- Passes torque from a steel rotor shaft to a plastic propeller, and limits the shaft's end play to 0.2 to 0.4 mm.
- Datum: outer face of the rotor bearing nearest the propeller; distances toward the propeller.
- Bearing: inner ring 5.4 mm across; the fixed outer ring starts at 6.8 mm.
- The pod's roof spans 0.3 to 1.6 mm, with a 7 mm hole.
- Shaft: 3.99 mm, with a flat 1.6 mm from the axis from 7.6 to 17.6 mm. A 1.6 mm cross hole, square to the flat, is at 10.2 mm. A steel pin, 1.5 x 12 mm, is available.
- Propeller hub: 16.6 mm across, mouth at 8.2 mm, floor at 12.6 mm. Its pocket is 12.6 x 7.25 mm with 2 mm corners, long side along the pin.
- 0.05 N m, 4,600 rpm, dusty air. 400,000 a year.

The collar must grip a pressed-in pin without cracking. Acetal does that, and injection moulding forms the key and bores in one shot.

A 6 mm nose passes through the pod's roof and stops 0.3 mm short of the inner ring. That gap is the end play, and the nose stays clear of the outer ring.

A key of about 10 x 7 mm fills the width of the propeller's pocket down to its floor. The bore has a matching flat that ends at 7.6 mm. There it meets the end of the shaft's flat, so the cross holes line up by themselves.

The pin seat is 1.41 mm, so the 1.5 mm pin presses in. It stands 1 mm out at each end of the key, and the pocket's end walls, 0.3 mm away, keep it from creeping out. Two slides core this hole. A hollow skirt, 16.3 mm across, covers the hub's mouth with a 0.25 mm gap.

CAD program (CadQuery, mm):

```python
"""Drive collar. Sits on the shaft's flat, with the pin pressed through its key, which drives the propeller; its nose sets the end play.

The datum, the bearing's outer face, lies at z = 29.6 (TUBE_END_Z), and the propeller lies toward -z."""

import math
import cadquery as cq

WALL = 1.3
PIN_DRAFT = 0.6
LEAD_IN = 0.4
BEARING = (4, 8, 3)
TUBE_END_Z = 29.6
SHAFT_D = BEARING[0] - 0.01
SHAFT_NECK_Z = 12
SHAFT_FLAT_X = 1.6
PIN_SEAT_D = 1.41
HUB_BORE_D = 4.05
END_PLAY = 0.3
CROSS_PIN_Z = 19.4
COLLAR_D, COLLAR_Z, COLLAR_WAIST_Z, KEY = 16.4, 27, 22, (10, 7)
HUB_Z = (SHAFT_NECK_Z, 21.4)
HUB_WEB_Z = 17


def slope(degrees):
    return math.tan(math.radians(degrees))


def facing_top(z):
    return cq.Plane(origin=(0, 0, z), xDir=(1, 0, 0), normal=(0, 0, -1))


def post(d, tip_z, root_z, draft=PIN_DRAFT):
    """A boss or core pin that is d across at its tip and grows toward its root."""
    length = abs(root_z - tip_z)
    cone = cq.Solid.makeCone(
        d / 2,
        d / 2 + length * slope(draft),
        length,
        cq.Vector(0, 0, tip_z),
        cq.Vector(0, 0, 1 if root_z > tip_z else -1),
    )
    return cq.Workplane(obj=cone)


def lead_in(d, mouth_z, way):
    """The countersink of a bore that runs from its mouth up (1) or down (-1)."""
    return post(d - LEAD_IN, mouth_z + way * 1.5 * LEAD_IN, mouth_z, 45)


def shaft_flat(play):
    """What the flat takes off the shaft. It clocks the collar, and its end stops it where the cross holes line up."""
    x0, z0 = SHAFT_FLAT_X + play, SHAFT_NECK_Z - 1
    return cq.Workplane("XY", origin=(x0, 0, z0)).box(
        SHAFT_D - x0, 2 * SHAFT_D, COLLAR_WAIST_Z - z0, centered=(False, True, False)
    )


def cross_hole(d, mouth_x):
    """Half of the hole for the cross pin, with its countersink."""
    return (
        cq.Workplane("XZ", origin=(0, 0, CROSS_PIN_Z))
        .polyline([
            (0, 0),
            (0, d / 2),
            (mouth_x - 0.3, d / 2),
            (mouth_x, d / 2 + 0.3),
            (30, d / 2 + 0.3),
            (30, 0),
        ])
        .close()
        .revolve(360, (0, 0, 0), (1, 0, 0))
    )


skirt_z = HUB_Z[1] + 0.25
key = (
    cq.Workplane(facing_top(COLLAR_Z - WALL))
    .placeSketch(cq.Sketch().rect(KEY[0] + 0.1, KEY[1] + 0.1).vertices().fillet(2))
    .extrude(COLLAR_Z - WALL - HUB_WEB_Z, taper=PIN_DRAFT)
)
nose = cq.Workplane("XY", origin=(0, 0, COLLAR_Z)).circle(3).extrude(TUBE_END_Z - END_PLAY - COLLAR_Z)
pin_hole = cross_hole(PIN_SEAT_D, KEY[0] / 2)

collar = (
    post(COLLAR_D - 0.2, COLLAR_Z, skirt_z)
    .faces(">Z")
    .edges()
    .fillet(1.2)
    .cut(post(COLLAR_D - 2.8, COLLAR_Z - WALL, skirt_z, draft=2))
    .union(key)
    .union(nose)
    .cut(post(HUB_BORE_D, COLLAR_WAIST_Z, TUBE_END_Z))
    .cut(post(HUB_BORE_D, COLLAR_WAIST_Z, HUB_WEB_Z).cut(shaft_flat(0.04)))
    .cut(lead_in(HUB_BORE_D, TUBE_END_Z - END_PLAY, -1))
    .cut(pin_hole)
    .cut(pin_hole.rotate((0, 0, 0), (0, 0, 1), 180))
)

result = collar
```
